A 3 mm cord with two loose fibres, aramid yarn and a thin jacket must be held in a plug at 90 N, without load or twist on the fibres. From the plug's rear face, the two halves of its housing close round a bore of 3.9 mm, from 2 to 6 mm inside, with a hexagonal pocket 5.1 across flats between 3.55 and 5.15. Yarn and jacket are to be clamped by a soft metal sleeve 9 mm long, starting 2.1 mm inside the face and running out to 6.9 behind it; once closed, it is 2.8 inside over the yarn and 3.7 outside. The fibres must slide freely through the middle. It sits indoors at up to 70 °C, and 200,000 are needed each year.

The pocket suggests hexagon bar: the flange then keeps the bar's own 5 mm flats, and the rest is turned in one chucking, save a chamfer at the parted end. Free-cutting brass C360 suits that at 200,000 a year.

The flange is 1.5 mm thick and bears on the pocket's rear wall over about 9.7 mm², so 90 N presses it at 9 MPa. Its flats stop twist.

Behind it a 2.65 mm stem takes the yarn. Three grooves, 0.6 mm wide and 0.075 deep, give the crimped yarn an edge to hold. There the stem is at its weakest, 2.5 outside and 1.3 inside: 3.6 mm², or 25 MPa.

A stem as thick as the closed sleeve's 2.8 mm bore would give the yarn no room on the lands between the grooves: it would be cut there or hold the sleeve open. At 2.65 mm, the stem leaves 0.075 all round, or 0.64 mm². Four aramid yarns of 1,580 dtex, at 0.11 mm² of solid fibre each, fill about 70% of it, and round filaments can fill 91% at most; for a cord with other yarn, the stem follows the yarn's section.

A thinner spigot, 2.1 mm across and 3.5 long, enters the jacket and backs it, so the sleeve can grip there without crushing the fibres. The 1.3 mm bore leaves them loose, and chamfers of 0.1 mm ease the spigot's end. The bore's front mouth, where the fibres slide out into the plug, could nick them if left sharp, so it has a 0.1 mm chamfer too. The grip of the crimp is to be tested.

CAD program (CadQuery, mm):

```python
"""Anchor, about the cord's axis. x = 0 is at the plug's nose; the plug's rear face is at x = -57.5, and its inside lies toward +x."""

import math

import cadquery as cq

FLANGE_X, FLANGE_AF, BARREL_D, STEM_X, STEM_D, ANCHOR_BORE = (-53.9, -52.4), 5, 3.8, (-60.5, -55.4), 2.65, 1.3  # the stem leaves the yarn 0.075 under the closed sleeve
SPIGOT_X, SPIGOT_D = -64, 2.1  # enters the jacket and backs it under the crimp
GROOVES_X, GROOVE_W, GROOVE_D, STEM_CHAMFER = (-58.9, -57.3, -55.7), 0.6, 2.5, 0.1


def flange(play=0, z=0):
    """The anchor's hexagon, which keeps the cord from twisting the fibres."""
    radius = (FLANGE_AF / 2 + play) / math.cos(math.radians(30))
    angles = [math.radians(a) for a in range(30, 390, 60)]
    return (
        cq.Workplane("YZ", origin=(FLANGE_X[0] - play, 0, z))
        .polyline([(radius * math.cos(a), radius * math.sin(a)) for a in angles])
        .close()
        .extrude(FLANGE_X[1] - FLANGE_X[0] + 2 * play)
    )


spigot = cq.Workplane("YZ", origin=(SPIGOT_X, 0, 0)).circle(SPIGOT_D / 2).extrude(STEM_X[1] - SPIGOT_X)
barrel = cq.Workplane("YZ", origin=(STEM_X[1], 0, 0)).circle(BARREL_D / 2).extrude(FLANGE_X[0] - STEM_X[1])
stem = (
    cq.Workplane("YZ", origin=(STEM_X[0], 0, 0))
    .circle(STEM_D / 2)
    .extrude(STEM_X[1] - STEM_X[0])
    .faces("<X")
    .edges()
    .chamfer(STEM_CHAMFER)
)
for x in GROOVES_X:  # the yarn is pressed into these
    stem = stem.cut(
        cq.Workplane("YZ", origin=(x - GROOVE_W / 2, 0, 0))
        .circle(BARREL_D / 2)
        .circle(GROOVE_D / 2)
        .extrude(GROOVE_W)
    )

anchor = (
    flange()
    .union(barrel)
    .union(stem)
    .union(spigot)
    .cut(cq.Workplane("YZ", origin=(SPIGOT_X, 0, 0)).circle(ANCHOR_BORE / 2).extrude(FLANGE_X[1] - SPIGOT_X))
    .faces("<X")
    .edges()
    .chamfer(STEM_CHAMFER)
    .faces(">X")  # the bore's front mouth, where the fibres slide out
    .edges("%CIRCLE")
    .chamfer(STEM_CHAMFER)
)

result = anchor
```
